At the output of a 12 V supply, return current has to cross a crowded patch of circuit board. Rectifier transistors under the same patch need cooling from above.

- Current: 21 A, in through one half of the joints and out through the other.
- Board: 1.6 mm thick, with six plated holes of 1.6 mm in a line, at 3.5, 7 and 10.5 mm either side of the centre.
- Joints are soldered from below.
- Room above the board: 27 mm along the line and 30 mm high. A second bar stands parallel, 6 mm away.
- Fan air flows along the line.
- Each supply takes two; 100,000 a year.

Copper carries both the current and the heat, so the piece is a flat copper blank stood on edge. It lies along the air, which sweeps both faces and passes freely between the two bars.

It is 24 mm long, 14 mm high and 0.8 mm thick. Its section of 11.2 mm² carries 21 A at 1.9 A/mm², so it adds little heat of its own. The two faces give about 670 mm² to the air.

Six legs match the holes. Each is 1.2 x 0.8 mm, 1.44 mm across its corners, and so enters a 1.6 mm hole. With three legs in and three out, each takes 7 A. They are 3 mm long, which leaves 1.4 mm below the board for the solder, and their tips are rounded to find the holes.

One press stroke blanks the whole outline, with no bends. Tin plating then keeps the copper solderable.

CAD program (CadQuery, mm):

```python
"""Bus bar, drawn lying on its face: x runs along the line of holes from its centre, y up from the board's top, z through the sheet."""

import cadquery as cq

BOARD_T = 1.6
BAR, BAR_SHEET, BAR_LEG = (24, 14), 0.8, 1.2  # the bus bars carry the return, and cool the rectifiers under the board
BAR_PINS = [3.5 * i for i in (-3, -2, -1, 1, 2, 3)]
PIN_END = BOARD_T + 1.4

result = (
    cq.Workplane("XY")
    .box(BAR[0], BAR[1], BAR_SHEET, centered=(True, False, False))
    .pushPoints([(x, -PIN_END / 2) for x in BAR_PINS])
    .rect(BAR_LEG, PIN_END)
    .extrude(BAR_SHEET)
    .edges("|Z and >Y")
    .fillet(1)
    .edges("|Z and <Y")
    .fillet(0.4)
)
```
